One of a pair of pivoting jaws, this piece lets a robot hold 240 mm cubes and 69 mm cones of 0.7 kg. Datum: the housing's rear face, on the jaw's shaft, a 12.7 mm hexagon running forward 70.1 mm from the grip's middle plane. The hub fits a bay from 7 to 98 mm; ahead of that the housing hangs 46 mm below the shaft. A toothed sector on the same hexagon has its middle tooth 155.6 degrees over the top from outward level when the jaw hangs; a corner of the hexagon lies under that tooth. The cube's pad, 64 x 38 x 3 mm, is centred 130 mm forward; opened 30 degrees, its face must stand upright 99 mm below the shaft. The cone's pad, 28 mm round and 6 mm thick, is at 32 mm; closed 19 degrees, it stands upright 113 mm below. The floor is 136 mm down. Peak torque is 10 N m. Two a year.

Two pads must each stand upright at a different jaw angle, so the jaw needs two faces 49 degrees apart. The blade hooks outward from the shaft to pass round a cube's edge, then returns. Its tip backs the cone's pad, and from 96 to 164 mm forward a paddle backs the cube's. Such a shape prints in one piece, and PA12 is tough enough for knocks.

The hub is 24 mm across and 90.4 mm long, 0.3 mm short of the bay at each end. That length spreads the torque over the soft hexagon, which is 12.9 mm across flats and turned to match the sector.

Two windows of 24 x 20 mm lighten the upper blade. Between them and beside them 42 mm of width remains, at least 10 mm thick: 10,000 N mm / (42 × 10² / 6) = 14 MPa. Lower down the blade is 8 mm thick. It ends at 132 mm, 4 mm above the floor when the jaw hangs. The tip's outer corner is 134 mm from the shaft, so it passes 2 mm above the floor as the jaw closes through 10 degrees.

The model, in OpenSCAD:

```openscad
// Left jaw.

$fn = 96;

PLATE_EDGE_R = 12;
HEX = 12.7;
GRIP_MOTOR_Z = 156;
GRIPPER_Z = 136;
GRIPPER_W = 188;
GRIPPER_END = 7;
BAY_END = 98;
JAW_MODULE = 1.5;
JAW_WHEEL = 64;   // teeth
JAW_PINION = 17;  // teeth
SECTOR_MIDDLE = 8;
PINION_Y = JAW_MODULE * JAW_PINION / 2;
PINION_RISE = GRIP_MOTOR_Z - GRIPPER_Z;
JAW_CENTRES = JAW_MODULE * (JAW_WHEEL + JAW_PINION) / 2;
MESH_SLOPE = asin(PINION_RISE / JAW_CENTRES);
JAW_Y = PINION_Y + JAW_CENTRES * cos(MESH_SLOPE);
JAW_L = 132;
JAW_FROM = 16;
JAW_TO = 164;
JAW_HUB_D = 24;
JAW_T = 8;
JAW_KNEE = -42;
PADDLE_FROM = 96;
CUBE_GRIP = [240, 30, 99];  // width, turn, drop
CONE_GRIP = [69, -19, 113];
JAW_PAD = [64, 38, 3];
CONE_PAD = [28, 6];
JAW_PLAY = 0.3;

// Rounded windows [x, y, length, width].
module windows(rows, r) {
    for (w = rows)
        translate([w[0], w[1]])
            offset(r = r)
                square([w[2] - 2 * r, w[3] - 2 * r], center = true);
}

// The angle of a gear's first tooth, when it lies in the direction toward from a gear whose first tooth stands at angle.
function meshed(first, angle, second, toward) =
    toward + 180 + (180 - (angle - toward) * first) / second;

// The same mesh, so many teeth further round that it comes nearest to the wanted angle.
function nearest(wanted, angle, wheel) =
    let (step = 360 / wheel)
    angle + round((wanted - angle) / step) * step;

RIGHT_SECTOR_TURN = MESH_SLOPE + SECTOR_MIDDLE;
PINION_TURN = meshed(JAW_WHEEL, RIGHT_SECTOR_TURN, JAW_PINION, MESH_SLOPE);
// the pinion that drives this jaw's sector, turned so that its set screw looks up
IDLER_TURN = nearest(90, meshed(JAW_PINION, PINION_TURN, JAW_PINION, 0), JAW_PINION);
SECTOR_TURN = nearest(180 - RIGHT_SECTOR_TURN + 1,
                      meshed(JAW_PINION, IDLER_TURN, JAW_WHEEL, -MESH_SLOPE), JAW_WHEEL);

// [y, z] on the left jaw as drawn, of a point so far outward and downward from the middle of a pad's face.
function on_grip(grip, out = 0, down = 0) =
    let (y = grip[0] / 2 - JAW_Y + out, z = -grip[2] - down, turn = grip[1])
    [y * cos(turn) + z * sin(turn), -y * sin(turn) + z * cos(turn)];

// The point at that height in a plane behind a pad's face.
function on_back(grip, out, z) =
    let (p = on_grip(grip, out))
    [p[0] + (z - p[1]) * tan(grip[1]), z];

// The arc that rounds corner p between its neighbours a and b.
function fillet(a, p, b, r, steps = 32) =
    let (
        u = (a - p) / norm(a - p),
        v = (b - p) / norm(b - p),
        half = acos(u * v) / 2,
        inward = (u + v) / norm(u + v),
        centre = p + inward * r / sin(half),
        middle = atan2(-inward[1], -inward[0]),
        sweep = sign(cross(v, u)) * (180 - 2 * half)
    )
    [for (i = [0 : steps])
        let (t = middle + sweep * (i / steps - 0.5))
        centre + r * [cos(t), sin(t)]];

hub_from = GRIPPER_END + JAW_PLAY;
hub_to = BAY_END - JAW_PLAY;

function cube_back(z, out = 0) = on_back(CUBE_GRIP, JAW_PAD[2] + out, z);
function cone_back(z, out = 0) = on_back(CONE_GRIP, CONE_PAD[1] + out, z);

slopes = tan(CUBE_GRIP[1]) - tan(CONE_GRIP[1]);
crease = (cone_back(0)[0] - cube_back(0)[0]) / slopes;
back_crease = (cone_back(0, JAW_T)[0] - cube_back(0, JAW_T)[0]) / slopes;

module profile() {
    front_top = [-6, -3];
    front_crease = cube_back(crease);
    rear_crease = cube_back(back_crease, JAW_T);
    rear_top = [7, 3];

    difference() {
        union() {
            polygon(concat(
                [front_top],
                fillet(front_top, cube_back(JAW_KNEE), front_crease, PLATE_EDGE_R),
                [front_crease, cone_back(-JAW_L), cone_back(-JAW_L, JAW_T), rear_crease],
                fillet(rear_crease, cube_back(JAW_KNEE + 3, JAW_T + 1), rear_top, PLATE_EDGE_R),
                [rear_top]
            ));
            circle(d = JAW_HUB_D);
        }
        rotate(SECTOR_TURN)
            circle(r = (HEX + 0.2) / 2 / cos(30), $fn = 6);
    }
}

module paddle() {
    tip = on_grip(CUBE_GRIP, JAW_PAD[2], JAW_PAD[1] / 2 + 1);
    polygon([cube_back(crease), tip, [tip[0] + JAW_T, -JAW_L], cone_back(-JAW_L, 1)]);
}

module outline() {
    difference() {
        polygon([
            [hub_from, JAW_HUB_D], [hub_from, -40],
            [JAW_FROM, -60], [JAW_FROM, -JAW_L],
            [JAW_TO, -JAW_L], [JAW_TO, -88],
            [hub_to, -62], [hub_to, JAW_HUB_D]
        ]);
        windows([for (u = [-17, 17]) [(hub_from + hub_to) / 2 + u, -26, 24, 20]], 6);
    }
}

module blade() {
    intersection() {
        rotate([90, 0, 90])
            union() {
                linear_extrude(height = JAW_TO)
                    profile();
                translate([0, 0, PADDLE_FROM])
                    linear_extrude(height = JAW_TO - PADDLE_FROM)
                        paddle();
            }
        rotate([90, 0, 0])
            linear_extrude(height = GRIPPER_W, center = true)
                outline();
    }
}

blade();
```
